A steering actuator on a field robot pushes against a bracket that hangs from this cross member.

- The member runs between two 30 mm square side rails of weldable aluminium. Their inner faces are 550 mm apart.
- The bracket is an aluminium tube that ends level with the rails' underside. It is centred 144 mm to the right of the member's middle, and measures 60 mm along the member and 30 mm across it.
- The actuator's eye is 210 mm below the bracket's top. It pushes and pulls with 750 N along the member, and swings up to 8.5° forward.
- The force reverses with every steering movement, for the life of the machine.
- Outdoor use; 20 a year.

The eye hangs far below, so the force mainly bends the member. With a 30 mm square tube its lever to the tube's axis is 225 mm: 750 N × 0.225 m = 169 N m. Taken as a beam resting on the rails, the longer side sees about 120 N m at the bracket's edge.

With a 3 mm wall that tube has 2.66 cm³ and the stress is 45 MPa, right beside a weld. Reversing, 45 MPa is a swing of 90 MPa, and a weld across an aluminium tube stands only about 28 MPa for two million cycles. At full force such a member may crack after some 60,000 turns left and right.

So the member is a tube 60 mm high, 30 mm wide and 3 mm thick, its top level with the rails' top. The lever to its axis is 210 mm, and 111 N m on 7.5 cm³ make 15 MPa: a swing of 30 MPa, good for about 1.6 million turns at full force. At one every ten seconds, that is 4,400 hours of steering. A 2 mm wall would give 21 MPa and only some 600,000 turns, so I take the thicker one. The forward swing adds about 23 N m of twist, which a closed tube carries at some 2.5 MPa.

The tube reaches 30 mm below the side rails. There its ends meet the lower rail that is welded under each of them, with its inner face in line; the stitches between the two rails must leave that place free. I ask the bracket's designer to make the bracket 30 mm shorter at its top, so that the eye stays where it is. Two air tubes that pass under the member must run 25 mm lower, which I ask of the designer who lays them.

It is 6061-T6, sawn to 550 mm and welded at both ends. The only hole is a 4 mm vent in the middle of the underside, which lets hot air out while the ends are closed.

CAD program (CadQuery, mm):

```python
"""Steering tube."""

import cadquery as cq

VENT_D = 4
TUBE, WALL, TUBE_R = 30, 3, 2
STEER_H = 60  # a tube 30 high would crack beside the bracket's weld
RAIL_Y = 290
CROSS_L = 2 * RAIL_Y - TUBE

tube = (
    cq.Workplane("XY")
    .box(TUBE, CROSS_L, STEER_H)
    .edges("|Y")
    .fillet(TUBE_R)
    .cut(cq.Workplane("XY").box(TUBE - 2 * WALL, CROSS_L, STEER_H - 2 * WALL))
)
vent = (
    cq.Workplane("XY", origin=(0, 0, -STEER_H / 2))
    .circle(VENT_D / 2)
    .extrude(2 * WALL)
)

result = tube.cut(vent)
```
